A haptic glove presses small air bubbles against the pad of the thumb, through a soft cover that this job is to design. The datum is the thumb's end joint, z toward the tip. The thumb is up to 19 mm thick and reaches 24 mm beyond the joint. The cover behind ends at z −2 with an inside radius of 10.7 mm; the joint bends through 80°. From z 5 a bubble panel lies round the pad side at a radius of 10.7 mm, with bubbles as far as z 17.2 that rise about 1.5 mm, and a rigid thimble outside it presses back on the thumb's end with up to 22 N. We build 100 gloves a year, for dry indoor use.

Anything between bubble and skin dulls the touch, so the cover is a single layer of 0.8 mm stretch fabric, set on a finger form and trimmed.

Its outside radius is 10.7 mm from z 5 to z 14.5, which lays it against the panel there without a gap. Inside, that leaves 2 × 9.9 = 19.8 mm for a 19 mm thumb. Beyond z 14.5 the cover draws in: at the front row of bubbles the gap is under 0.1 mm at their middle and 0.4 mm at their front edge, so they still reach it with most of their 1.5 mm rise. The end is closed and rounded, through a radius of 6.9 mm at z 22.5 to the axis at z 25.5. The inside ends at 24.7 mm, just clear of the thumb, and the round end spreads the thimble's push. At the joint the cover tapers to 9.8 mm at z −5, so 3 mm tuck into the cover behind and can be sewn there. The mouth is then only 2 × 9.0 = 18 mm inside, and a 19 mm thumb stretches it by 6%, so the seam needs a stitch that stretches with the fabric.

The model, in FreeCAD:

```python
"""Thumb tip sleeve."""

import FreeCAD as App
import Part
from FreeCAD import Vector

CLOTH = 0.8
TIP_L = 24
THIMBLE_AT = 4
THIMBLE_R = 12.5
THIMBLE_WALL = 1.7
THUMB_GROW = 1.5  # the thumb's thimble, panel and sleeve are this much larger in radius than a finger's: 19.8 inside the cloth
TIP_PANEL = 1.1
MEMBRANE = 0.5


def sleeve_form(profile, grow=0.0):
    """A finger's shape from (radius, z) points; a radius of 0 closes the tip."""
    points = [Vector(r + grow, 0, z) if r else Vector(0, 0, z + grow) for r, z in profile]
    base = Part.BSplineCurve()
    base.interpolate(points[:-3])
    side = Part.LineSegment(points[-4], points[-3])
    tip = Part.BSplineCurve()
    tip.interpolate(points[-3:], InitialTangent=Vector(0, 0, 1), FinalTangent=Vector(-1, 0, 0))
    closing = Part.makePolygon([points[-1], Vector(0, 0, points[0].z), points[0]])
    outline = Part.Wire([base.toShape(), side.toShape(), tip.toShape()] + closing.Edges)
    return Part.Face(outline).revolve(Vector(0, 0, 0), Vector(0, 0, 1), 360)


PAD_R = THIMBLE_R - THIMBLE_WALL - TIP_PANEL - MEMBRANE
profile = [(9.8, -5), (10.4, -2), *((PAD_R + THUMB_GROW, z) for z in (2.5, THIMBLE_AT + 1, 14.5)), (5.4 + THUMB_GROW, 22.5), (0, TIP_L + THUMB_GROW)]

# one section to a phalanx
result = sleeve_form(profile).cut(sleeve_form(profile, -CLOTH))
Part.show(result)
```
